Between two arms of a spraying drone, the electronics bay is open at the side. This part closes it against drift and carries a position lamp. Four per machine, 480 a year.

Datum: middle of the panel's outer face.
- The plates above and below are 50 mm apart. Tapping screws 2.9 × 13 come through both, 3 mm thick, at 56 mm either side of the middle and 5.5 mm behind the outer face.
- Arm roots limit the length to 65 mm either side.
- The lamp lens is acrylic, 72 × 30 × 3 mm with 6 mm corners, flush with the outer face and glued.
- The lamp board is 92 × 22 × 1.6 mm. Its front lies 8 mm behind the outer face, on two 2.2 × 6.5 tapping screws 84 mm apart.

It carries no load from the arms.

With 480 a year and pockets, posts and screw blocks in one piece, I print it in PA12 powder and spend nothing on a mould.

The panel is a tray, 124 long, 50 high and 10 mm deep, open at the back. The depth just covers the board, whose back lies 9.6 mm in. The front, top and bottom walls are 2 mm. Solid ends 11 mm long take the plate screws in 2.3 mm pilot holes that run the full height, so one hole serves both plates.

A thicker pad behind the lens allows a 3 mm deep pocket with a 1.5 mm ledge under it. The opening is 66 × 24 mm, so the lens has 3 mm of glue land all round. Two 6 mm posts with 1.7 mm pilots hold the board at its 8 mm depth.

The printed panel alone would not close the bay against drift. The flanges of the arm roots are round and its ends are straight: at mid-height they leave a gap of 3.5 mm at the corner arm and 9 mm at the side arm, and at the plates about 15 and 20 mm. So each end carries a block of soft closed-cell foam, 52 mm high and reaching 25 mm in from the outer face. It runs 22 mm beyond the end and 11 mm behind it, and is glued to both faces, so that the flange cannot push it aside. A 61 mm tube cutter, run through the block along the arm's axis, shapes it to the 65 mm flange with 2 mm of squeeze. At mid-height that axis crosses the plane of the outer face 134 mm from the datum at the corner arm and 105 mm at the side arm; outwards it leans away from the panel, 53° and 14° off square. At the plates the flanges begin only 19 mm in, so a shallower block would miss them. The panel then goes in from outside, before the upper plate is on: lowered from above, the foam would catch on the flanges. The two blocks differ, but top and bottom are alike, so one panel still serves all four places: two go in upside down.

CAD program (FreeCAD, mm):

```python
"""Side panel. x out of the body; it closes the bay between two arms and houses a position lamp."""

import FreeCAD as App
import Part
from FreeCAD import Vector

UPPER_BAY = 50
PANEL_LENGTH, PANEL_DEPTH, PANEL_WALL = 124, 10, 2
PANEL_SCREWS = [(-5.5, -56), (-5.5, 56)]
PANEL_PILOT = 2.3
LENS = (72, 30, 3)
LENS_R = 6
LAMP_SCREWS = 42
LAMP_DEPTH = 8


def rounded_block(x, depth, length, height, radius):
    """Block centred on the x axis, from x inwards by depth, with its edges along x rounded."""
    block = Part.makeBox(depth, length, height, Vector(x - depth, -length / 2, -height / 2))
    return block.makeFillet(radius, [e for e in block.Edges if e.BoundBox.XLength > depth / 2])


back = -PANEL_WALL
part = Part.makeBox(PANEL_DEPTH, PANEL_LENGTH, UPPER_BAY,
                    Vector(-PANEL_DEPTH, -PANEL_LENGTH / 2, -UPPER_BAY / 2))  # foam blocks glued to both ends close the gaps to the round arm roots
part = part.makeFillet(2, [e for e in part.Edges if e.BoundBox.ZLength > UPPER_BAY / 2])
part = part.cut(rounded_block(back, PANEL_DEPTH, PANEL_LENGTH - 22, UPPER_BAY - 2 * PANEL_WALL, 3))

additions = [rounded_block(back, 2.5, LENS[0] + 4, LENS[1] + 5, LENS_R + 2.5)]
for y in (-LAMP_SCREWS, LAMP_SCREWS):
    base = Vector(-LAMP_DEPTH, y, 0)
    boss = Part.makeCylinder(3, LAMP_DEPTH - PANEL_WALL, base, Vector(1, 0, 0))
    pilot = Part.makeCylinder(0.85, LAMP_DEPTH - PANEL_WALL, base, Vector(1, 0, 0))
    additions.append(boss.cut(pilot))
part = part.multiFuse(additions).removeSplitter()

part = part.cut(rounded_block(0, LENS[2], LENS[0] + 0.6, LENS[1] + 0.6, LENS_R + 0.3))
part = part.cut(rounded_block(0, PANEL_DEPTH, LENS[0] - 6, LENS[1] - 6, LENS_R - 3))
for x, y in PANEL_SCREWS:
    part = part.cut(Part.makeCylinder(PANEL_PILOT / 2, UPPER_BAY, Vector(x, y, -UPPER_BAY / 2)))

result = part.removeSplitter()
Part.show(result)
```
